A soft filter sock stands on top of a granulator's lid and needs protection from knocks, while its air escapes freely.

- Datum: the lower end of the adapter's external thread, M44 × 1.5, which is 11 mm long. The sock starts at its top.
- Sock: 37 mm outside diameter and 99 mm high, closed at the top. Its lowest 13 mm are a cuff on the adapter's spigot, held by a hose clip. The clip's band is 7 mm wide and 37.2 mm outside, and starts 1 mm above the sock's lower end; its hooks stand out further. Above the cuff the sock has to breathe over its whole surface, so nothing may lie against it there.
- Air: 12 l/min.
- The guard comes off by hand at each change of product, and is washed.
- It swings with the lid. A friction hinge holds that lid with little to spare, 11.5 N m when worn against about 10, so weight counts.
- No load but handling and the odd bump.
- Make 30 a year.

Low weight and easy washing point to a plastic, and the loads are small. I turn the cage from polypropylene rod; a mould wouldn't pay at 30 a year.

- **Bore:** 42 mm, which leaves 2.5 mm of air all round the sock. It is 112 mm deep, and the sock's top at 110 mm stays 2 mm clear. Round the hose clip's band 2.4 mm remain; its hooks must stand out less than that, since the cage turns round them as it is screwed on.
- **Wall:** 4 mm, for an outside of 50 mm. Over the thread 3 mm remain. The closed crown is 4 mm thick.
- **Thread:** M44 × 1.5, 11 mm deep, with a run-out groove. The step to the 42 mm bore stops it on the adapter.
- **Slots:** eleven rows, 4 mm high at a pitch of 9 mm, sawn from four sides to 38 mm across. Each cut breaks into the bore over 18 mm and leaves four ribs at the corners. Together, 44 openings of 18 × 4 mm give about 31 cm², so 12 l/min leave at only 0.06 m/s.

The model, in build123d:

```python
"""Filter cage."""

from build123d import *
from build123d.topology import SkipClean

FINE_PITCH = 1.5
CAGE_D, CAGE_BORE, CAGE_L, CAGE_CROWN, CAGE_THREAD, CAGE_SEAT = 50, 42, 116, 4, 44, 11
CAGE_SLOTS, CAGE_SLOT_W, CAGE_CORE = [13 + 9 * k for k in range(11)], 4, 38
UP = (0, 0, 1)
ON_BASE = (Align.CENTER, Align.CENTER, Align.MIN)


def outline(points, plane=Plane.XZ):
    """A closed outline; a third number rounds that corner."""
    with BuildSketch() as sketch:
        Polygon(*[p[:2] for p in points], align=None)
        for p in points:
            if len(p) > 2:
                fillet(sketch.vertices().sort_by_distance((p[0], p[1], 0))[0], p[2])
    return plane * sketch.sketch


def boss(d, length, *places, way=UP, mode=Mode.ADD):
    with Locations(*[Plane(origin=p, z_dir=way).location for p in places or [(0, 0, 0)]]):
        Cylinder(d / 2, length, align=ON_BASE, mode=mode)


def drill(d, depth, *places, way=UP):
    boss(d, depth, *places, way=way, mode=Mode.SUBTRACT)


def turn(*points, base=0, mode=Mode.ADD):
    """Revolves a half section of (radius, z) about z; the station base becomes the piece's origin."""
    revolve(outline([(p[0], p[1] - base, *p[2:]) for p in points]), Axis.Z, mode=mode)


def groove(root, outside, z, width):
    turn((root / 2, z), (outside / 2, z), (outside / 2, z + width), (root / 2, z + width), mode=Mode.SUBTRACT)


def thread_relief(d, pitch, z, inside=False):
    """Run-out groove DIN 76, two pitches wide, from z upward."""
    groove(d - round(1.55 * pitch, 1), d + 0.5 * inside, z, 2 * pitch)


with BuildPart() as part:
    turn((0, 0), (CAGE_D / 2, 0, 1), (CAGE_D / 2, CAGE_L, 3), (0, CAGE_L))
    drill(CAGE_BORE, CAGE_L - CAGE_CROWN)
    drill(CAGE_THREAD, CAGE_SEAT)
    thread_relief(CAGE_THREAD, FINE_PITCH, CAGE_SEAT - 2 * FINE_PITCH, inside=True)
    drill(CAGE_D, CAGE_SLOT_W, *[(0, 0, z) for z in CAGE_SLOTS])
    with BuildSketch(*[Plane.XY.offset(z) for z in CAGE_SLOTS]):  # four ribs bridge each slot
        Circle(CAGE_D / 2)
        Circle(CAGE_BORE / 2, mode=Mode.SUBTRACT)
        Rectangle(CAGE_CORE, CAGE_CORE, mode=Mode.INTERSECT)
    with SkipClean():
        extrude(amount=CAGE_SLOT_W, clean=False)

result = part.part
```
